We need the piece that closes the bottom of each leg on a router table and takes its levelling foot. The leg is a square steel tube, 100 mm outside with a 5 mm wall and outer corners of 10 mm radius. The foot's M16 stud stands on the leg's centre line and must be free to run up inside the tube as the foot is adjusted. A lock nut, 24 mm across flats, tightens against the underside.

Machine and stock weigh 1,300 kg together. On an uneven floor one foot may carry half of that, 6.4 kN. It stands indoors in wood dust. Six per table, 600 a year.

The plate has to turn the leg's thin wall into a thread for the stud. I cut it by laser from S235, which welds to the tube, and then drill and tap it. It is painted with the base.

The outline copies the tube: 100 x 100 mm with 10 mm corners, so the edges lie flush and nothing sticks out at floor level. The thickness is 16 mm, one thread diameter, which gives eight turns of M16. Bending is then no concern: 6.4 kN at the middle of the 90 mm opening gives roughly 40 MPa. The thread goes right through, so the stud can rise into the hollow leg.

The part in FreeCAD (millimetres):

```python
"""Foot plate."""

import FreeCAD as App
import Part
from FreeCAD import Vector

LEG_W = 100
LEG_WALL = 5
FOOT_PLATE_T = 16
UP = Vector(0, 0, 1)


def holes(shape, normal, points, d, depth):
    for point in points:
        shape = shape.cut(Part.makeCylinder(d / 2, depth, Vector(*point), normal * -1))
    return shape


plate = Part.makeBox(LEG_W, LEG_W, FOOT_PLATE_T, Vector(-LEG_W / 2, -LEG_W / 2, 0))
corners = [e for e in plate.Edges if e.BoundBox.ZLength > FOOT_PLATE_T / 2]
plate = plate.makeFillet(2 * LEG_WALL, corners)
plate = holes(plate, UP, [(0, 0, FOOT_PLATE_T)], 16, FOOT_PLATE_T)

result = plate
Part.show(result)
```
